Two electrode rolls in a battery cell share one positive pole. This flat part collects their current. Datum: the pole's axis.
- Pole: aluminium, flat underside Ø29 mm with a Ø12 mm hollow; laser welded through the connector on a ring of Ø18 mm.
- Each roll brings a bundle of bare aluminium foil tabs, 36 mm wide, to the connector's underside. The bundles are centred 12.5 mm to one side of the pole and lie 14 to 30 mm either side of the pole's centre line. They are ultrasonically welded.
- Up to 2 mm of height is free between pole and tabs.
- 157 A continuous, 314 A for 30 s, shared by the two bundles.
- Thin separator film lies close by, so no burrs or sharp corners.
- In electrolyte; 10 million a year.

Everything it joins is aluminium, so the connector is 1050-H14, which conducts well and takes both kinds of weld.

A rectangle 36 × 60 mm covers the full width of both tab bundles. It sits 12.5 mm off the pole's axis, as the tabs do. A Ø29 mm round tongue matches the pole's underside and gives the laser ring metal on all sides.

Thickness follows from current. At 1.5 mm each wing has 36 × 1.5 = 54 mm². It carries 78.5 A at 1.45 A/mm², and twice that in the 30 s peak. The weld ring, if 1.5 mm wide, gives 85 mm². Half a millimetre of the free height is left for the tabs' fold.

The part stays flat, so it is blanked in one stroke and tumbled to remove burrs. All corners of the outline, including those where tongue and rectangle meet, are rounded to 2 mm to spare the film.

CAD program (CadQuery, mm):

```python
"""Positive connector. A round tongue under the pole and a wing over each roll's tabs."""

import math

import cadquery as cq

POLE_PITCH = 123
POLE_X = POLE_PITCH / 2
FLANGE_D = 29
TAB_X = 49
TAB_W = 36
CONNECTOR_D = 60
CONNECTOR_R = 2
POSITIVE_T = 1.5
thickness = POSITIVE_T

left = TAB_X - POLE_X - TAB_W / 2
right = left + TAB_W
# Half the width of the tongue where it leaves the wings
tongue_y = math.sqrt((FLANGE_D / 2) ** 2 - right**2)

connector = (
    cq.Workplane("XY")
    .moveTo(right, tongue_y)
    .threePointArc((FLANGE_D / 2, 0), (right, -tongue_y))
    .lineTo(right, -CONNECTOR_D / 2)
    .lineTo(left, -CONNECTOR_D / 2)
    .lineTo(left, CONNECTOR_D / 2)
    .lineTo(right, CONNECTOR_D / 2)
    .close()
    .extrude(thickness)
    .edges("|Z")
    .fillet(CONNECTOR_R)
)

result = connector
```
